- Job: join an O-ring face seal port to 12.7 ±0.13 mm tube (1.24 mm wall), stop the tube's end, and leave a 9 mm passage or more.
- Datum: the seal face, at 0.
- Port side: flat gland, 10.2 mm bore, 20 mm outside; its 7/8-14 UNF nut needs 7 mm of full thread and reaches back to 13. Ring: AS568-111, 10.77 × 2.62 mm, 20 to 28% squeeze, retained when open.
- Tube side: a sealing ferrule, 12.9 mm bore, 13.9 mm nose with R0.3 and 12° flank, starts with its nose at 32.0 and advances about 1 mm while being closed inward.
- Its 3/4-20 UNEF nut has its mouth at 27.7 and moves 1.6 mm towards the port.
- Loads: 200 bar; 26 kN from the ferrule; 60 N m, held by a spanner.
- Gas, water or vacuum inside, -23 to 204 °C.
- 10,000 a year.

The two threads and the spanner grip suggest one piece turned from hexagon bar. I use 15/16 inch, since 7/8 inch flats would be level with the seal thread. The 316 is strain-hardened to 515 MPa for the ferrule's wedging.

The hexagon runs from 14.4 to 23.4, clear of both nuts; the tube nut stops 2.7 mm short of it. Relief necks let both threads run out.

The ring groove is 11.2 to 17.5 mm in diameter and 1.95 mm deep. It stretches the ring 4%, which retains it, and squeezes the thinned 2.58 mm cord by 24%. Rounded edges spare the rubber.

The 10.2 mm passage steps up to a 12.9 mm socket, 12.7 mm deep, whose shoulder stops the tube. A 20° seat, steeper than the ferrule's flank, makes the nose touch first and closes it inward. Contact starts 2.8 mm inside the 16 mm mouth, where the wall is thicker than at the lip.

CAD program (build123d, mm):

```python
"""Body."""

from math import radians, tan
from build123d import *

def cone_length(small, large, angle):
    """Length of a cone between two diameters; angles are measured from the axis."""
    return (large - small) / 2 / tan(radians(angle))


TUBE_D = 12.7  # annealed 1/2 inch tube, ASTM A269, within 0.13
TUBE_BORE = TUBE_D + 0.2  # socket and ferrules
BODY_L = 35.0
BORE = 10.2  # 1/2 inch face seal
BODY_AF, BODY_AC = 23.81, 27.5  # 15/16 inch hexagon bar, across flats and corners
HEX_FROM, HEX_TO = 14.4, 23.4
HEX_FACE_D, HEX_ANGLE = 23.5, 75
SEAL_D = 22.23
SEAL_FACE_D = 19.8
SEAL_NECK_D, SEAL_NECK_FROM = 19.4, 11.1
NECK_R = 0.5
GROOVE_ID, GROOVE_OD = 11.2, 17.5  # the inner wall keeps the ring by 4% of stretch; squeezed, it spreads to the outer
GROOVE_DEPTH = 1.95  # the user's gland meets the face at 24% of squeeze (21 to 28 at the limits) and 82% of fill
FLOOR_R, EDGE_R = 0.3, 0.15  # the groove's corners, and the edges that the ring passes
BORE_CHAMFER = 0.1
STUD_D = 19.05
STUD_NECK_D, STUD_NECK_TO = 17.2, 25.3
PILOT_L = 0.5  # plain end that starts the nut
SOCKET_DEPTH = 12.7  # the tube stops 22.3 from the seal face
SEAT_D, SEAT_ANGLE = 16.0, 20  # the front ferrule bears deep in this cone, clear of the thin lip
SEAL_FROM = cone_length(SEAL_FACE_D, SEAL_D, 45)
SEAL_TO = SEAL_NECK_FROM - cone_length(SEAL_NECK_D, SEAL_D, 45)
STUD_CHAMFER = cone_length(STUD_NECK_D, STUD_D, 45)
STUD_FROM, STUD_TO = STUD_NECK_TO + STUD_CHAMFER, BODY_L - PILOT_L - STUD_CHAMFER
SEAT_FROM = BODY_L - cone_length(TUBE_BORE, SEAT_D, SEAT_ANGLE)


def half_section(*corners):
    """The outline of a turned feature, from (diameter, z) corners."""
    with BuildSketch(Plane.XZ, mode=Mode.PRIVATE) as section:
        Polygon(*[(d / 2, z) for d, z in corners], align=None)
    return section.sketch


def hexagon(flats, corners, start, end, face_d, angle):
    """A length of hexagon bar whose corners are chamfered at both ends."""
    drop = cone_length(face_d, corners, angle)
    with BuildPart(mode=Mode.PRIVATE) as bar:
        with BuildSketch(Plane.XY.offset(start)):
            RegularPolygon(flats / 2, 6, major_radius=False)
        extrude(amount=end - start)
        revolve(half_section((0, start), (face_d, start), (corners, start + drop), (corners, end - drop),
                             (face_d, end), (0, end)), Axis.Z, mode=Mode.INTERSECT)
    return bar.part


def rim(part, d, z):
    """The round edge of that diameter at that height."""
    return [e for e in part.edges().filter_by(GeomType.CIRCLE)
            if abs(2 * e.radius - d) < 0.01 and abs(e.arc_center.Z - z) < 0.01]


with BuildPart() as body:
    add(hexagon(BODY_AF, BODY_AC, HEX_FROM, HEX_TO, HEX_FACE_D, HEX_ANGLE))
    # seal thread and its relief neck
    revolve(half_section((0, 0), (SEAL_FACE_D, 0), (SEAL_D, SEAL_FROM), (SEAL_D, SEAL_TO),
                         (SEAL_NECK_D, SEAL_NECK_FROM), (SEAL_NECK_D, HEX_FROM), (0, HEX_FROM)), Axis.Z)
    # relief neck, nut thread and pilot
    revolve(half_section((0, HEX_TO), (STUD_NECK_D, HEX_TO), (STUD_NECK_D, STUD_NECK_TO), (STUD_D, STUD_FROM),
                         (STUD_D, STUD_TO), (STUD_NECK_D, BODY_L - PILOT_L), (STUD_NECK_D, BODY_L),
                         (0, BODY_L)), Axis.Z)
    fillet(rim(body, SEAL_NECK_D, HEX_FROM) + rim(body, STUD_NECK_D, HEX_TO), NECK_R)
    # O-ring groove
    with BuildSketch():
        Circle(GROOVE_OD / 2)
        Circle(GROOVE_ID / 2, mode=Mode.SUBTRACT)
    extrude(amount=GROOVE_DEPTH, mode=Mode.SUBTRACT)
    fillet(rim(body, GROOVE_ID, GROOVE_DEPTH) + rim(body, GROOVE_OD, GROOVE_DEPTH), FLOOR_R)
    fillet(rim(body, GROOVE_ID, 0) + rim(body, GROOVE_OD, 0), EDGE_R)
    # passage, tube socket and ferrule seat
    with Locations((0, 0, BODY_L)):
        CounterBoreHole(BORE / 2, TUBE_BORE / 2, SOCKET_DEPTH)
    revolve(half_section((TUBE_BORE, SEAT_FROM), (SEAT_D, BODY_L), (TUBE_BORE, BODY_L)), Axis.Z, mode=Mode.SUBTRACT)
    chamfer(rim(body, BORE, 0), BORE_CHAMFER)

result = body.part
```
